An inflatable seal closes the gap round the loading opening of a cassette washer. It sits in a groove on a flat 316L flange. The groove's inner wall exists; this part is its outer wall, which keeps the seal from being pushed outward.

- The opening is 320 x 966 mm with 7 mm corner radii. All distances are outward from its edge.
- The inner wall ends at 5 mm. The seal is an endless rubber profile 10 mm wide, and must be held along its whole length, corners included.
- The closed door's steel back is 6 mm in front of the flange. It must not touch the wall when someone leans on the door.
- On the hinge side the flange has a long cut-out that begins at 24 mm; on the lock side a slot 8 mm high begins at 20.5 mm.
- Seal pressure is 1 bar, at most 1.5.
- Wash water at up to 60 °C may reach it. It must not rust or have edges that cut rubber.
- 30 a year.

The wall has to follow the seal without a break, so it is one closed frame, laser-cut from 4 mm sheet. Four bars would leave joints at the corners, with edges that could cut the rubber. 316L matches the flange it is welded to, and both can be electropolished together, which also takes the sharpness off the edges.

The inner edge is 15 mm from the opening, which leaves exactly 10 mm for the seal. That makes the frame 350 x 996 mm inside, with 22 mm corner radii, so the groove keeps its width round the corners.

At 4 mm high it backs up most of the seal and stays 2 mm clear of the door. The strip is 5 mm wide and ends at 20 mm, just short of the lock's slot; beside the long cut-out 4 mm of flange remains for the weld. Strength doesn't decide the width: at 1.5 bar the seal pushes with only 0.15 x 4 = 0.6 N per millimetre of length.

CAD program (OpenSCAD, mm):

```openscad
// Outer retainer.

$fn = 96;

PORT_W = 320;
PORT_H = 966;
PORT_R = 7;
SEAL_BAND = [5, 15];
RETAINER_T = 4;

eps = 0.01;

inner = SEAL_BAND[1];
outer = SEAL_BAND[0] + SEAL_BAND[1];

// An opening with corners of the radius r, grown by a margin on every side.
module grown(size, r, by) {
    offset(r = r + by)
        square([size[0] - 2 * r, size[1] - 2 * r], center = true);
}

// A strip round an opening whose corners have the radius r.
module band(size, r, inner, outer, t) {
    difference() {
        linear_extrude(height = t)
            grown(size, r, outer);
        translate([0, 0, -eps])
            linear_extrude(height = t + 2 * eps)
                grown(size, r, inner);
    }
}

band([PORT_W, PORT_H], PORT_R, inner, outer, RETAINER_T);
```
